- Guides a 12 kg battery pack down the edge of an upright plate on a drone, by hand and without looking. Each pack has one on the left and one on the right.
- Datum: outer face of the pack's back, on its centreline, at the guide's mid-height.
- Plate: 3 mm thick, 5.5 to 8.5 mm from the pack's back. Its edges are 80 mm from the centreline and run straight from 124 mm below the datum to 108 mm above it when the pack is home.
- Pack's back: M3 threads 86 mm from the centreline, at heights ±30 and ±90 mm, 3 mm deep. Screws are 16 mm long.
- A plug with 0.8 mm of float meets over the last 15 mm of travel, so the pack must be straight by then.
- Room: 70 to 93 mm from the centreline, 16.5 mm from the pack's back, 250 mm tall.
- Load: 175 N a guide, pulling the pack off the plate.
- Grit and rain; 240 a year.

A long channel keeps the pack straight: at 240 mm, about 190 mm of its straight slot is on the plate when the plug meets. The slot is 3.6 mm wide for the 3 mm plate and leaves 0.5 mm at its edge, so the pack stays within the plug's float and grit can fall through.

The last 22 mm open into a funnel, 5 mm wider behind the plate and 6 mm deeper past its edge. Only the lower end needs one. With a funnel at both ends the same piece, turned over, serves the other side, so there is one part to stock.

The lip behind the plate is 4.2 mm thick. If only 30 mm of it took the 175 N at 9.5 mm, the stress would be about 19 MPa, which PA12 stands. At the funnels the back steps out to 15.5 mm to keep a wall there.

Along its middle the shoe is 13 mm thick, so the 16 mm screws just fill their threads. PA12 slides well on the plate, and printing forms the funnels without a mould.

CAD program (FreeCAD, mm):

```python
"""Pack shoe. A channel that runs on the upright plate's edge, with a funnel at each end; drawn for +y.

The origin is at the datum's height and on the centreline, but 45 mm inside the pack: the pack's back is at x = -45, and the plate (HOLDER in the names) lies beyond it, toward -x.
PACK_X, HOLDER_X, SHOE_BACK and the mouth's back are measured from the drone's middle.
"""

import FreeCAD as App
import Part
from FreeCAD import Vector

CLEAR = {2.5: 2.9, 3: 3.4, 4: 4.5, 5: 5.5, 6: 6.6}  # clearance holes
PACK_X = 238.5
CASE_W = 90
HOLDER_X = 185
HOLDER_T = 3
HOLDER_W = 160
SHOE_H = 240
SHOE_Y = (71, 91)
SHOE_BACK = 180.5
SHOE_SCREW_Y = 86
SHOE_SCREWS = (-90, -30, 30, 90)
SHOE_PLAY, SHOE_MOUTH = (0.3, 0.5), (22, 178, 5, 6)  # each way in x and y; the mouth's length, back, and flare in x and y


def around(size, middle=0):
    return middle - size / 2, middle + size / 2


def rod(d, at, way, length):
    """A cylinder that starts at a point."""
    return Part.makeCylinder(d / 2, length, Vector(*at), Vector(*way))


def outline(points, z):
    return Part.makePolygon([Vector(x, y, z) for x, y in points + points[:1]])


CASE_X = CASE_W / 2

length, back, flare_x, flare_y = SHOE_MOUTH
slot, edge = around(HOLDER_T + 2 * SHOE_PLAY[0], HOLDER_X + HOLDER_T / 2 - PACK_X), HOLDER_W / 2 + SHOE_PLAY[1]
throat = [(slot[0], 60), (slot[1], 60), (slot[1], edge), (slot[0], edge)]
mouth = [(slot[0] - flare_x, 60), (-CASE_X - 1, 60), (-CASE_X - 1, edge + flare_y), (slot[0] - flare_x, edge + flare_y)]
side = [(SHOE_BACK - PACK_X, length - SHOE_H / 2), (back - PACK_X, length / 2 - SHOE_H / 2), (back - PACK_X, -SHOE_H / 2), (-CASE_X, -SHOE_H / 2)]
side += [(x, -z) for x, z in reversed(side)]

profile = Part.makePolygon([Vector(x, SHOE_Y[0], z) for x, z in side + side[:1]])
shoe = Part.Face(profile).extrude(Vector(0, SHOE_Y[1] - SHOE_Y[0], 0))
shoe = shoe.cut(Part.Face(outline(throat, -SHOE_H / 2)).extrude(Vector(0, 0, SHOE_H)))
for s in (1, -1):
    funnel = Part.makeLoft([outline(throat, s * (SHOE_H / 2 - length)), outline(mouth, s * SHOE_H / 2)], True, True)
    shoe = shoe.cut(funnel)
for z in SHOE_SCREWS:
    shoe = shoe.cut(rod(CLEAR[3], (-CASE_X, SHOE_SCREW_Y, z), (-1, 0, 0), 20))

result = shoe
Part.show(result)
```
